A small electric crawler has a slipping clutch in its first gear stage. The large gear of that stage is wanted. It turns freely on its shaft and is driven out only through friction pads.

- Mate: a steel pinion, 18 teeth, module 0.5, 20 degrees, 26.5 mm away, 5.6 mm wide.
- Shaft: 5 mm steel, with two flats 3.8 mm apart.
- Pads: two octagons, 35 mm across flats and 1 mm thick, with a 20 mm bore. The gear must turn them. Their inner faces lie 2.2 mm apart.
- Steel plates, 30 mm across, press on the pads from outside with 57 N.
- The clutch slips at 0.51 N m; the gear runs at up to 1,530 rpm.
- Cover: 46.4 mm inside diameter at its open end, narrowing to 46.2 mm at the gear's far face.
- No oil; some dust.
- 4,000 a year.

The centre distance fixes the teeth: 2 x 26.5 / 0.5 - 18 = 88. The tip diameter is then 45 mm, which clears the cover by about 0.6 mm at the tightest.

Acetal runs dry against a steel pinion and on the steel shaft, and can be moulded with its teeth. At slip the tooth force is 0.51 / 0.022 = 23 N. On a 5 mm face that is about 23 / (5 x 0.5 x 0.43) = 21 MPa at the root, well within acetal's strength. The pinion is wider, so small shifts do not narrow the contact.

Each side has an octagonal pocket, 35.25 mm across flats and 1.4 mm deep, which turns its pad by the corners. The web between is 2.2 mm, and the plates dip 0.4 mm into the pockets. About 2.3 mm of rim is left under the teeth at the corners. A 9 mm hub lengthens the bearing on the shaft to 3.8 mm and stays 0.2 mm short of each plate. Its bore is 5.15 mm.

CAD program (build123d, mm):

```python
"""The clutch's large gear. Turns freely on its shaft; its two pockets drive the friction pads.

z runs along the shaft from the split of the gear case, so the teeth lie from z = 16 to 21.
"""

import math
from build123d import *

SIDES = (-1, 1)
DRAFT = 1
SMALL_BEARING = (5, 10)
MODULE = 0.5
SPUR_TEETH = 88
BACKLASH = 0.05
SPUR_FACE = (16, 21)
SPUR_POCKET = 1.4
PAD_FLATS = 35
Z = Vector(0, 0, 1)
ORIGIN = Vector(0, 0, 0)
CUT = Mode.SUBTRACT


def polar(r, degrees, about=(0, 0)):
    return about[0] + r * math.cos(math.radians(degrees)), about[1] + r * math.sin(math.radians(degrees))


def pitch_r(teeth):
    return MODULE * teeth / 2


def outline(*corners, r=0):
    """A closed outline. A corner's third number is its own radius."""
    with BuildSketch() as sketch:
        Polygon(*[c[:2] for c in corners], align=None)
        for corner in corners:
            if radius := corner[2] if len(corner) > 2 else r:
                fillet(sketch.vertices().sort_by_distance((*corner[:2], 0))[0], radius)
    return sketch.face()


def disc(r, at=(0, 0)):
    return Face(Wire.make_circle(r, Plane((*at, 0))))


def octagon(flats, r=0):
    return outline(*[polar(flats / 2 / math.cos(math.pi / 8), 22.5 + 45 * k) for k in range(8)], r=r)


def top(z):
    """Sketch plane x, y at a height."""
    return Plane.XY.offset(z)


def prism(sketch, plane, height, draft=0):
    """An extrusion that narrows away from its plane by the draft."""
    way = plane.z_dir * math.copysign(1, height)
    solid = Solid.extrude(plane * sketch, way * abs(height))
    if draft:
        walls = [f for f in solid.faces() if abs(f.normal_at().dot(way)) < 0.5]
        solid = solid.draft(walls, Plane(plane.origin, z_dir=way), draft)
    return solid


def pad(sketch, plane, *heights, draft=DRAFT, mode=Mode.ADD):
    """Extrudes a sketch by one height, or to both sides of a parting plane by two."""
    halves = [prism(sketch, plane, height, draft) for height in heights]
    add(halves[0].fuse(*halves[1:]) if halves[1:] else halves[0], mode=mode)


def pocket(sketch, plane, *depths, draft=DRAFT):
    pad(sketch, plane, *depths, draft=draft, mode=CUT)


def stud(at, way, d, length, draft=0, mode=Mode.ADD):
    pad(disc(d / 2), Plane(at, z_dir=way), length, draft=draft, mode=mode)


def hole(at, way, d, depth, draft=0):
    stud(at, way, d, depth, draft, CUT)


def through(at, way, d, length=60):
    hole(Vector(at) - Vector(way) * length / 2, way, d, length)


def half_tooth(teeth, r, module=MODULE, shift=0, backlash=BACKLASH):
    """Half the angle of a 20 degree involute tooth at a radius, in degrees."""
    pitch, pressure = module * teeth / 2, math.radians(20)
    roll = math.acos(min(1, pitch * math.cos(pressure) / r))
    thickness = module * (math.pi / 2 + 2 * shift * math.tan(pressure)) - backlash
    return math.degrees(thickness / 2 / pitch + math.tan(pressure) - pressure - math.tan(roll) + roll)


def gear(teeth):
    """A spur gear's outline, with a tooth on +x."""
    root, tip = pitch_r(teeth) - 1.25 * MODULE, pitch_r(teeth) + MODULE
    start = max(root + 0.1, pitch_r(teeth) * math.cos(math.radians(20)))
    edges, step = [], 360 / teeth
    for k in range(teeth):
        up, down = ([polar(r, k * step + s * half_tooth(teeth, r)) for r in (start, (start + tip) / 2, tip)] for s in SIDES)
        feet = [polar(root, a * step + s * half_tooth(teeth, start)) for a, s in ((k, -1), (k, 1), (k + 1, -1))]
        edges += [Edge.make_line(feet[0], up[0]), Edge.make_three_point_arc(*up), Edge.make_line(up[2], down[2]),
                  Edge.make_three_point_arc(*down[::-1]), Edge.make_line(down[0], feet[1]), Edge.make_line(feet[1], feet[2])]
    return Face(Wire(edges))


SHAFT_R = SMALL_BEARING[0] / 2

low, high = SPUR_FACE
with BuildPart() as spur:
    pad(gear(SPUR_TEETH), top(low), high - low, draft=0)
    for z, depth in ((low, SPUR_POCKET), (high, -SPUR_POCKET)):
        pocket(octagon(PAD_FLATS + 0.25, 0.6), top(z), depth)
    pad(disc(4.5), top((low + high) / 2), 1.9, -1.9)
    through(ORIGIN, Z, 2 * SHAFT_R + 0.15)

result = spur.part
```
